Belt covers on both sides of a robot's forearm must keep out dust and oil mist. This seal lies between each cover and the machined side face.

1. Both faces share an outline. Its corners, from the wrist's bend axis with x toward the hand, are (75, 64), (−318, 64), (−386, −76) and (75, −62), with radii of 60, 26, 26 and 60. The real edge runs 1.8 mm inside this. In the left side face a bore of 116 mm round the bend axis leaves only 4.2 mm of land above it and 4.4 mm below.
2. The cover's rim is 5 mm wide. Bosses 12 mm wide join it at the screws.
3. M4 screws at (65, 0), (−50, 54), (−218, 54), (−323, 30), (−359, −45), (−218, −61) and (−50, −56).
4. The gap, screwed down, is 1 mm.
5. Belts and motors fill the middle, which must stay open.
6. The two sides are mirror images. 600 a year.

Two flat machined faces and a constant gap ask for a flat gasket. I cut it from 1.2 mm NBR sheet, which the screws press to 1 mm: a sixth of its thickness, and the rubber stands oil.

The outside follows the faces' edge. The band is 6 mm wide, one more than the cover's rim. The spare millimetre lies inside, so the rim still bears fully where the gasket slips outward. Where it slips inward the rim loses up to 0.5 mm, as gasket and cover each have 0.25 mm of play on the screws, and 4.5 mm still bear. Beside the left face's bore the land itself is narrower, and at worst 3.9 mm bear there, enough against dust and mist. At each screw the band grows a round pad of 12 mm, as wide as the boss, with a 4.5 hole for the M4. The pads overlap the band, so the gasket stays one piece and the screws hold it in place.

Being flat and alike on both faces, it turns over to fit the other side. One steel-rule die therefore makes all 600.

CAD program (build123d, mm):

```python
"""Side gasket."""

import math
from build123d import *

DRAFT = 1.5
GASKET, GASKET_SHEET = 1, 1.2  # as screwed down, and as cut
CLEARANCE = {3: 3.4, 4: 4.5, 5: 5.5, 6: 6.6, 8: 9, 10: 11, 12: 13.5, 16: 18}
FOREARM = [(75, 64, 60), (-318, 64, 26), (-386, -76, 26), (75, -62, 60)]  # x, y, corner radius, from the wrist's bend axis
FOREARM_HALF = 70
COVER_WALL = 5
COVER_BOSS_D = 14
COVER_SCREWS = [(65, 0), (-50, 54), (-218, 54), (-323, 30), (-359, -45), (-218, -61), (-50, -56)]
LEAN = math.tan(math.radians(DRAFT))


def blended(points, plane=Plane.XY, inset=0):
    """A sketch through points (u, v, radius of the corner), drawn in by `inset`."""
    with BuildSketch() as sketch:
        Polygon(*[p[:2] for p in points], align=None)
        for u, v, radius in points:
            if radius:
                fillet(sketch.vertices().sort_by_distance((u, v, 0))[0], radius)
        if inset:
            offset(amount=-inset)
    return plane * sketch.sketch


COVER_INSET = FOREARM_HALF * LEAN


def pierce(points, d):
    """Takes round holes out of the sketch that is being drawn."""
    with Locations(points):
        add(Face(Wire.make_circle(d / 2)), mode=Mode.SUBTRACT)


GASKET_PLANE = Plane.XY.offset((GASKET - GASKET_SHEET) / 2)  # each gasket is drawn as cut, into both faces that squeeze it

with BuildSketch() as window:
    add(blended(FOREARM, inset=COVER_INSET + COVER_WALL + 1))
    pierce(COVER_SCREWS, COVER_BOSS_D - 2)
with BuildPart() as gasket:
    with BuildSketch(GASKET_PLANE):
        add(blended(FOREARM, inset=COVER_INSET))
        add(window.sketch, mode=Mode.SUBTRACT)
        pierce(COVER_SCREWS, CLEARANCE[4])
    extrude(amount=GASKET_SHEET)

result = gasket.part
```
